This cover closes a drone's ground-radar box and hangs the whole radar, about 2 kg at 3 g, from a metal plate above. Heights are from its lower edge. That edge presses on a foam gasket 8 mm wide, which follows a rectangle of 311 x 436 mm with 26 mm corners, from 2 mm inside that line to 6 mm outside. The box below is screwed up to four ASA pillars of 14 mm, which are bonded under the cover's top at (±130, ±196), in collars of 26 mm; they carry the box and press the edge on the gasket. The plate lies at 61 to 63 mm, has an 80 mm hole in its middle, and takes four M4 screws at (±125, ±97) into rubber nuts of 8 mm with 2 mm flanges. Under it stand four M3 screw heads, 1.65 mm high, at (±62, ±60.5). A radio antenna, 35 x 35 x 8 mm, must see out above the plate. Behind the plate, which ends 107 mm back, the crew must reach an M22 socket, an M14 button, an M12 vent and a 5 mm lamp. Sun and rain are normal; 60 are needed a year.

The cover must let radio through and stand the sun, so it is ASA. At 60 a year it is vacuum-formed over a simple raised tool, then trimmed and drilled. That asks for 3 degrees of draft and rounded edges, here 5 mm along the top.

The wall is 2 mm. The top lies at 59 mm, which leaves just the 2 mm that the rubber nuts' flanges need under the plate. The screw heads there clear the top by only 0.35 mm. That is too little: the M4 screws squeeze the rubber flanges as they are tightened, and once these have lost 0.35 mm, about a sixth, the top chafes on the heads. The four M3 screws must be countersunk ones, flush with the plate's underside; their heads, 1.86 mm high, fit in its 2 mm. The model doesn't yet include these screws. A rim 3 mm wide widens the edge that presses on the gasket.

In the middle a dome rises 17 mm through the plate's hole. Under its roof the antenna's lower face is at 66 mm, 3 mm above the metal.

At the rear, clear of the plate, a raised panel slopes down by 28 degrees, so that its socket, button, lamp and vent face the operator and shed water. It is part of the same forming. The holes for the socket, button and vent are 22.3, 14.3 and 12.3 mm; at 22, 14 and 12 mm, the nominal size of their threads, they would leave no play.

The part in FreeCAD (millimetres):

```python
"""Radar lid."""

import math
import FreeCAD as App
import Part
from FreeCAD import Vector

BOX, BOX_CORNER, BOX_DRAFT, BOX_WALL = (311, 436), 26, 3, 2
FLANGE_Z = 189
LID_Z = 252
LID_EDGE = 5
GASKET_GAP = 4
LID_RIM = 3
DOME_D, DOME_H = 66, 17
PANEL_X, PANEL_Y, PANEL_Z, PANEL_SLOPE = 111, 171, 280, 28
PANEL_HOLES = {"socket": (-36, 25, 22.3), "button": (-70, 27, 14.3), "lamp": (-69, 11, 5), "vent": (69, 29, 12.3)}  # x, down the slope, bore (0.3 over a thread)
KNOB = (125, 97)
DOWN = Vector(0, 0, -1)
CORNERS = [(1, 1), (-1, 1), (-1, -1), (1, -1)]


def outline(points):
    return Part.Face(Part.makePolygon(points + points[:1]))


def mirrored_xy(x, y):
    return [(i * x, j * y) for i, j in CORNERS]


def box_plan(grow, z=0):
    r = BOX_CORNER + grow
    centres = mirrored_xy(BOX[0] / 2 - BOX_CORNER, BOX[1] / 2 - BOX_CORNER)
    arcs = [Part.makeCircle(r, Vector(x, y, z), Vector(0, 0, 1), 90 * n, 90 * n + 90) for n, (x, y) in enumerate(centres)]
    sides = [Part.makeLine(a.Vertexes[-1].Point, b.Vertexes[0].Point) for a, b in zip(arcs, arcs[1:] + arcs[:1])]
    return Part.Wire([edge for pair in zip(arcs, sides) for edge in pair])


def box_form(height, inset, edge):
    """A drafted, round-edged block on the seam's plane; inset gives its inside."""
    top = height - inset
    form = Part.makeLoft([box_plan(-inset), box_plan(-inset - top * math.tan(math.radians(BOX_DRAFT)), top)], True, True)
    return form.makeFillet(edge - inset, [e for e in form.Edges if e.CenterOfMass.z > top - 0.01])


SEAM_Z = FLANGE_Z + GASKET_GAP
LID_H = LID_Z - SEAM_Z
PANEL_PLACE = App.Placement(Vector(0, PANEL_Y, PANEL_Z - SEAM_Z), App.Rotation(Vector(1, 0, 0), -PANEL_SLOPE))  # Y runs down the slope

LID_HOLES = ([Part.makeCylinder(d / 2, 4, PANEL_PLACE.multVec(Vector(x, y, 0)), PANEL_PLACE.Rotation.multVec(DOWN)) for x, y, d in PANEL_HOLES.values()]
             + [Part.makeCylinder(8 / 2, 4, Vector(x, y, LID_H), DOWN) for x, y in mirrored_xy(*KNOB)])


def lid_form(inset):
    """The lid with its dome and sloping panel, as a solid."""
    lean = math.tan(math.radians(BOX_DRAFT))
    low, high = LID_H - 12, PANEL_Z - SEAM_Z + 2
    rear = lambda z: BOX[1] / 2 - inset - z * lean - 0.1
    front = lambda z: PANEL_Y + inset - (high - z) * lean
    side = lambda z: PANEL_X - inset + (high - z) * lean
    lengthwise = outline([Vector(-BOX[0], y, z) for y, z in [(front(low), low), (rear(low), low), (rear(high), high), (front(high), high)]])
    crosswise = outline([Vector(x, -BOX[1], z) for x, z in [(-side(low), low), (side(low), low), (side(high), high), (-side(high), high)]])
    panel = lengthwise.extrude(Vector(2 * BOX[0], 0, 0)).common(crosswise.extrude(Vector(0, 2 * BOX[1], 0)))
    above = Part.makeBox(2 * BOX[0], 2 * BOX[1], LID_Z, Vector(-BOX[0], -BOX[1], -inset))
    panel = panel.cut(above.transformed(PANEL_PLACE.toMatrix())).removeSplitter()
    panel = panel.makeFillet(4 - inset, [e for e in panel.Edges if e.CenterOfMass.z > low + 1])

    dome_top = LID_H + DOME_H - inset
    dome = Part.makeCone(DOME_D / 2 + 1 - inset, DOME_D / 2 - inset, DOME_H + 5 - inset, Vector(0, 0, LID_H - 5))
    dome = dome.makeFillet(3.5 - inset, [e for e in dome.Edges if e.CenterOfMass.z > dome_top - 0.01])
    return box_form(LID_H, inset, LID_EDGE).fuse(panel).fuse(dome).removeSplitter()


rim = Part.Face(box_plan(LID_RIM)).extrude(Vector(0, 0, BOX_WALL))
part = lid_form(0).fuse(rim).removeSplitter()
part = part.cut(lid_form(BOX_WALL))
part = part.cut(LID_HOLES)

result = part.removeSplitter()
Part.show(result)
```
